Owners of our robot cleaner pull the filter out of the bin with two fingers, knock it clean and push it back. Design the frame that holds the pleated element.

The filter element is 53 mm square and 8 mm high. The frame goes from below into a 56 mm square opening, corner radius 2 mm, in a shelf 2.2 mm thick. Datum is the shelf's lower face. Above it there are 12 mm to the bin's cover; below it, 32 mm to the bin's floor, where the dirt collects. The fan draws air upward with about 400 Pa, or 1.3 N over the opening.

No dust may pass round the edge, and the frame must not drop out when the bin is shaken empty. 60,000 a year, plus spares.

The frame must seal, hold itself and come out by hand. A soft moulding can do this with no gasket or clip, so I choose TPU.

The body is 56.6 mm square where it passes the shelf, 0.3 mm larger than the opening on each side. The squeeze seals the edge and keeps the frame in place. It tapers upward, which helps it in and lets it leave the mould.

A flange 60 mm square and 1.5 mm thick lies under the shelf. Suction pulls it against the shelf, so the fan can't draw the frame through.

Inside, a pocket 53 mm square and 8.5 mm deep takes the element. The pocket is open above, and the fan lifts the element with 400 Pa x 53 mm x 53 mm = 1.1 N, so the element is glued in all round. The glue also keeps it in when the filter is knocked clean, and lets no dust pass between element and frame. Two large windows let air in below, and a 2.4 mm bar between them carries the tab. The tab is 18 mm wide and hangs 12.5 mm below the flange for two fingers, well clear of the bin's floor.

The model, in CadQuery:

```python
"""Filter frame. Its flange lies under z = 0. It is soft, and seals and holds by being larger than its opening."""

import cadquery as cq

DRAFT = 0.6
SIDES = (-1, 1)  # left, right
FILTER_L = 56
FILTER_W = 56


def rect(length, width, r):
    """A centred rectangle with rounded corners."""
    return cq.Sketch().rect(length, width).vertices().fillet(r)


FILTER_H = 8.5
FILTER_WALL = 1.5

x, y, squeeze = FILTER_L / 2, FILTER_W / 2, 0.3

wall = (
    cq.Workplane("XY")
    .placeSketch(rect(2 * (x + squeeze), 2 * (y + squeeze), 2 + squeeze))
    .extrude(FILTER_H, taper=DRAFT)
)
flange = (
    cq.Workplane("XY", origin=(0, 0, -1.5))
    .rect(2 * (x + 2), 2 * (y + 2))
    .extrude(1.5)
    .edges("|Z")
    .fillet(3)
)
pocket = (
    cq.Workplane("back", origin=(0, 0, FILTER_H))
    .placeSketch(rect(2 * (x - FILTER_WALL), 2 * (y - FILTER_WALL), 0.6))
    .extrude(FILTER_H, taper=DRAFT)
)
windows = (
    cq.Workplane("XY", origin=(0, 0, -2))
    .pushPoints([(0, s * (1.2 + y - 2.5) / 2) for s in SIDES])
    .rect(2 * (x - 2.5), y - 2.5 - 1.2)
    .extrude(3)
    .edges("|Z")
    .fillet(1)
)
# The tab that it is pulled out by
tab = (
    cq.Workplane("back", origin=(0, 0, -1))
    .placeSketch(rect(18, 1.8, 0.5))
    .extrude(13, taper=DRAFT)
)

result = wall.union(flange).cut(pocket).cut(windows).union(tab)
```
